Four lye manifolds run through our electrolyser stack, and each has one blind end at a live metal plate. Please design the piece that shuts it and keeps the lye off that metal.

It sits in a pocket in the plate, 43 mm wide, 37.2 mm high and 4 mm deep, with 10 mm corner radii. A rigid plastic frame then closes hard on the plate, over the pocket. Centred on the pocket, it has the 24 mm manifold opening and, round it, an empty groove 0.45 mm deep, from 27 to 33 mm diameter. The rest is flat.

The manifold holds 30% potassium hydroxide at 60 °C and 0.5 bar, with a proof test at 0.75 bar. The stack warms up and cools daily. One plate is lowered with its pockets facing down, and nothing may drop out. A stack takes four, which makes 80 a year.

A flat piece of EPDM does the whole job: it stands hot lye, insulates and seals by being squeezed. It is laser-cut from 5 mm sheet, so 80 a year need no mould.

The frame presses it from 5 to 4 mm, or 20%. Rubber changes shape but hardly changes volume, so it needs somewhere to go. The cap has 5.75 cm³ and the pocket 6.06 cm³, and the free corners take the bulge. Cut to the pocket's full outline it would have 7.6 cm³, and most of the excess would push into the manifold's mouth.

So the body is a disc of 37.8 mm, 0.6 mm over the pocket's height, which grips it when the plate is face down. Two ears, 6 mm wide and 43.6 mm over their tips, centre it sideways. Without them the disc could slip 2.6 mm. Its edge would then lie 16.3 mm from the centre, and only its bulge would reach past the groove's 16.5 mm rim.

CAD program (FreeCAD, mm):

```python
"""Manifold cap. Shuts the blind end of a manifold, and keeps the lye off the terminal plate. Two ears centre it in its pocket."""

import FreeCAD as App
import Part
from FreeCAD import Vector

STUB_FLANGE_D = 42
STUB_FLANGE_AF = 37
POCKET_W = STUB_FLANGE_D + 1
POCKET_H = STUB_FLANGE_AF + 0.2
CAP_T, CAP_GRIP, CAP_EAR_W = 5, 0.6, 6  # squeezed 20%, it bulges into the pocket's corners

disc = Part.makeCylinder((POCKET_H + CAP_GRIP) / 2, CAP_T)

# The ears are the ends of one slot across the disc
tip = (POCKET_W + CAP_GRIP) / 2
r = CAP_EAR_W / 2
x = tip - r
outline = Part.Wire([
    Part.LineSegment(Vector(-x, -r, 0), Vector(x, -r, 0)).toShape(),
    Part.Arc(Vector(x, -r, 0), Vector(tip, 0, 0), Vector(x, r, 0)).toShape(),
    Part.LineSegment(Vector(x, r, 0), Vector(-x, r, 0)).toShape(),
    Part.Arc(Vector(-x, r, 0), Vector(-tip, 0, 0), Vector(-x, -r, 0)).toShape(),
])
ears = Part.Face(outline).extrude(Vector(0, 0, CAP_T))

cap = disc.fuse(ears).removeSplitter()

result = cap
Part.show(result)
```
